Each corner of a toy quadcopter needs a bumper that meets walls before the propeller does. Datum: the rotor axis at the height of the bumper's seat; +x points outward along the arm.

- Propeller: 68 mm radius, blades between z 24 and z 33.5.
- A flat upright wall facing anywhere from -45° to +45° must touch the bumper at least 10 mm before the blade tip.
- Seat: a slot in the pod's rim, open outward, from z 0 to z 2.95, reaching 42.5° to each side. The rim's outside is at 15 mm radius.
- One 1.4 mm tapping screw comes from below at x = 13; its tip reaches z 3.5.
- Inside the pod, keep outside 10 mm radius.
- In the ±45° directions, stay within 105 mm of the axis.
- Load: the 130 g craft hits a wall at 1.5 m/s, 0.15 J on one bumper.
- 400,000 a year; the mould has no side slides.

A bumper should give and spring back, so it is moulded in polypropylene.

The ring runs at 83.5 mm radius through 84° and ends in 3.4 mm balls. Toward a wall at 45° the balls reach 85 mm, 17.1 mm beyond the blade tip. The ring climbs from z 16 in the middle to z 30 at its ends, so the ends stand level with the blades.

Two spokes carry it, passing more than 15 mm below the blades. They taper from 4.8 to 3.4 mm wide. Channels from below with 0.8 mm zigzag ribs take out mass and thick sections, and leave the top smooth.

The root is 2.8 mm thick, 0.15 mm less than the slot, and spans 84° to resist twisting. The screw's pilot hole goes right through it, because the tip comes out above. The mould parts along the middle of spokes and ring, and rises with them.

The part in FreeCAD (millimetres):

```python
"""Guard: the bumper. Heights here are 76.5 more than in the brief, whose z 0 lies at SEAM."""

import math
import FreeCAD as App
import Part
from FreeCAD import Vector

SEAM = 76.5  # height of the bumper's seat
VISOR_R = 15
PILOT_R = 0.55
GUARD_SCREW = (13, 0)
GUARD_R, GUARD_ROOT_T, GUARD_ROOT_ANGLE, BALL_R = 83.5, 2.8, 42, 1.7
GUARD_RING = [(0, 92.6, 2.2, 3.6), (14, 92.9, 2.2, 3.5), (25.5, 94.6, 2.2, 3), (32, 97.6, 2, 2.4), (37, 101.3, 1.7, 2), (41.8, 106.3, 1.4, 1.7)]  # angle, height, width, depth
SPOKE_RISE = [(0, SEAM + GUARD_ROOT_T / 2), (14, SEAM + GUARD_ROOT_T / 2), (20, 78.1), (32, 78.6), (45, 80.3), (60, 84.6), (72, 89.4), (GUARD_R, 94.6)]  # radius, height
SPOKE_ROOT, SPOKE_WIDTHS = (11.6, 7), (4.8, 3.4)
SPOKE_DEPTHS = [(0, 2.6), (0.1, 3.2), (0.5, 2.7), (1, 2.1)]  # share of its length, depth


def along(rows, x):
    """The row at x, on smooth curves that pass through the rows and never overshoot them."""
    rates = [[(q - p) / (b[0] - a[0]) for p, q in zip(a, b)] for a, b in zip(rows, rows[1:])]
    slopes = [rates[0], *([2 * p * q / (p + q) if p * q > 0 else 0 for p, q in zip(a, b)] for a, b in zip(rates, rates[1:])), rates[-1]]
    k = max(i for i in range(len(rows) - 1) if i == 0 or rows[i][0] <= x)
    h = rows[k + 1][0] - rows[k][0]
    t = (x - rows[k][0]) / h
    return [(1 + 2 * t) * (1 - t) ** 2 * a + t * (1 - t) ** 2 * h * p + t * t * (3 - 2 * t) * b + t * t * (t - 1) * h * q
            for a, b, p, q in zip(rows[k], rows[k + 1], slopes[k], slopes[k + 1])]


def steps(first, last, count):
    return [first + (last - first) * k / count for k in range(count + 1)]


def polar(r, degrees):
    return r * math.cos(math.radians(degrees)), r * math.sin(math.radians(degrees))


def outline(points):
    """A closed polygon."""
    return Part.Wire([Part.LineSegment(a, b).toShape() for a, b in zip(points, points[1:] + points[:1])])


def pilot(at, mouth, way, depth):
    """The pilot hole for a tapping screw, with its lead-in; way is +1 if it runs upward."""
    axis = Vector(0, 0, way)
    lead_in = Part.makeCone(PILOT_R + 0.2, PILOT_R, 0.2, Vector(*at, mouth), axis)
    return lead_in.fuse(Part.makeCylinder(PILOT_R, depth - 0.2, Vector(*at, mouth + way * 0.2), axis))


def strip(points, thickness):
    """The corners of a band along a polyline."""
    ways = [(b - a).normalize() for a, b in zip(points, points[1:])]
    across = [Vector(0, 0, 1).cross(a + b) * (thickness / 2 / (1 + a.dot(b))) for a, b in zip(ways[:1] + ways, ways + ways[-1:])]
    return [*(p - n for p, n in zip(points, across)), *(p + n for p, n in zip(points[::-1], across[::-1]))]


def sector(r0, r1, angle, z0, z1):
    """A piece of a ring, angle to each side of +x."""
    base, axis = Vector(0, 0, z0), Vector(0, 0, 1)
    piece = Part.makeCylinder(r1, z1 - z0, base, axis, 2 * angle).cut(Part.makeCylinder(r0, z1 - z0, base, axis))
    return piece.rotated(Vector(0, 0, 0), axis, -angle)


def barrel(middle, across, width, depth):
    """A rounded bar section, widest at half its height."""
    shape = [(0, 1), (0.62, 0.9), (0.92, 0.55), (1, 0), (0.92, -0.55), (0.62, -0.9), (0, -1)]
    points = [*shape, *((-a, b) for a, b in shape[-2:0:-1])]
    curve = Part.BSplineCurve()
    curve.interpolate(Points=[middle + across * (a * width / 2) + Vector(0, 0, b * depth / 2) for a, b in points],
                      PeriodicFlag=True, Parameters=list(range(13)))
    return Part.Wire([curve.toShape()])


def loft(sections):
    """A smooth solid through the sections."""
    return Part.makeLoft(sections, True, False, False, 8)


def mirrored(shape):
    return shape.mirror(Vector(0, 0, 0), Vector(0, 1, 0))


def spoke_point(t):
    """The middle of a spoke and its width, from root (0) to ring (1)."""
    p = Vector(*SPOKE_ROOT) + (Vector(*polar(GUARD_R, GUARD_RING[2][0])) - Vector(*SPOKE_ROOT)) * t
    return Vector(p.x, p.y, along(SPOKE_RISE, p.Length)[1]), SPOKE_WIDTHS[0] + (SPOKE_WIDTHS[1] - SPOKE_WIDTHS[0]) * t


def spoke_across():
    return (spoke_point(1)[0] - spoke_point(0)[0]).cross(Vector(0, 0, 1)).normalize()


def guard_solid():
    spoke = loft([barrel(p, spoke_across(), width, along(SPOKE_DEPTHS, t)[1]) for t in steps(0, 1, 12) for p, width in [spoke_point(t)]])
    end = GUARD_RING[-1][0]
    ring = loft([barrel(Vector(*polar(GUARD_R, a), z), Vector(*polar(1, a)), width, depth)
                 for a in steps(-end, end, 24) for _, z, width, depth in [along(GUARD_RING, abs(a))]])
    root = sector(10.4, VISOR_R + 0.5, GUARD_ROOT_ANGLE, SEAM, SEAM + GUARD_ROOT_T)
    balls = [Part.makeSphere(BALL_R, Vector(*polar(GUARD_R, side * end), GUARD_RING[-1][1])) for side in (-1, 1)]
    return root.fuse([spoke, mirrored(spoke), ring]).fuse(balls).removeSplitter()


def guard_pockets():
    """The channels under the spokes, between their zigzag ribs, and the pilot hole in the root."""
    across = spoke_across()
    channel = loft([outline([p + across * (side * half) + Vector(0, 0, z) for side, half, z in ((-1, 0.95, -2.2), (1, 0.95, -2.2), (1, 0.8, 0.25), (-1, 0.8, 0.25))])
                    for p, _ in map(spoke_point, steps(0.1, 0.95, 10))])
    zigzag = [Vector(q.x, q.y, 74) for k, t in enumerate(steps(0.11, 0.94, 12)) for q in [spoke_point(t)[0] + across * ((-1) ** k * 1.2)]]
    ribs = Part.Face(outline(strip(zigzag, 0.8))).extrude(Vector(0, 0, 96 - 74))
    pockets = [p for p in channel.cut(ribs).Solids if p.Volume > 3]
    return [*pockets, *(mirrored(p) for p in pockets), pilot(GUARD_SCREW, SEAM, 1, GUARD_ROOT_T + 0.3)]


result = guard_solid().cut(guard_pockets())
Part.show(result)
```
